- Connects a tube to the port of a chemistry pump's head, in line.
- Datum: the port's face.
- Port: Rp1/4, 10 mm deep, sealed with PTFE tape; a taper thread wedges 7.4 mm in. The face lies about 4 mm down a 14.5 mm hole in the head's casing.
- Tube: 10 mm outside, 8 inside; its end stands 12.6 mm from the datum.
- A ferrule on the tube seals against the fitting's end, 20.6 mm from the datum, closed by an M14 x 1 nut 19 mm long.
- Gas: solvent, water and HCl vapour, from vacuum to atmospheric pressure.
- Taken apart for service with ordinary spanners.
- 3,000 a year.

PVDF stands up to the acid and most solvents and is stiff enough to hold a thread, so the fitting is moulded complete, both threads included.

The stem carries 11 mm of R1/4 taper thread. The spanner has to stay outside the casing, so the hexagon starts 12 mm from the tip. With 7.4 mm screwed in, that is 4.6 mm from the port, just clear of the 4 mm hole. It is 15 mm across flats and 4 mm thick.

Beyond it is the M14 x 1 end with an 8 mm deep socket. The socket narrows from 10.2 to 10.06 mm, so the tube enters easily and is centred at the bottom. The bore runs from 8 mm at the tube down to 7.4 at the tip, close to the tube's own bore and with draft for the core pin. Overall length is 28 mm.

CAD program (OpenSCAD, mm):

```openscad
// Straight fitting. Its stem's tip is at z = 0 and the tube's side points up;
// screwed in, the port's face (the brief's datum) lies at z = 7.4.

$fn = 96;

PIPE_D = 13.16;
PIPE_L = 11;
PIPE_TAPER = 1 / 16;
PIPE_GAUGE = 6;
TUBE_D = 10;
TUBE_BORE = 8;
UNION_D = 14;
SOCKET_Z = 3;
MOUTH_Z = 11;
BODY = 15;
STRAIGHT_ARM = 17;
eps = 0.01;

// The threaded end of a fitting, along z; its nut begins at arm.
module tube_end(arm, root) {
    translate([0, 0, root])
        cylinder(d = UNION_D, h = arm + MOUTH_Z - root);
}

// Its bore and tube socket; the ferrule seals on the square mouth.
module tube_socket(arm, root) {
    r = TUBE_D / 2;
    floor_z = arm + SOCKET_Z;
    mouth = arm + MOUTH_Z;
    rotate_extrude()
        polygon([
            [0, root - eps],
            [TUBE_BORE / 2 - 0.3, root - eps],
            [TUBE_BORE / 2 - 0.3, root],
            [TUBE_BORE / 2, floor_z],
            [r + 0.03, floor_z],
            [r + 0.1, mouth],
            [r + 0.1, mouth + eps],
            [0, mouth + eps]
        ]);
}

// A stem along z that begins with a taper thread R1/4.
module pipe_stem(tip, root) {
    small = (PIPE_D - PIPE_GAUGE * PIPE_TAPER) / 2;
    large = (PIPE_D + (PIPE_L - PIPE_GAUGE) * PIPE_TAPER) / 2;
    rotate_extrude()
        polygon([
            [0, tip],
            [small, tip],
            [large, tip + PIPE_L],
            [large, root],
            [0, root]
        ]);
}

difference() {
    union() {
        pipe_stem(0, STRAIGHT_ARM);
        translate([0, 0, STRAIGHT_ARM - 5])
            cylinder(r = BODY / 2 / cos(30), h = 4, $fn = 6);
        tube_end(STRAIGHT_ARM, STRAIGHT_ARM - 1);
    }
    tube_socket(STRAIGHT_ARM, 0);
}
```
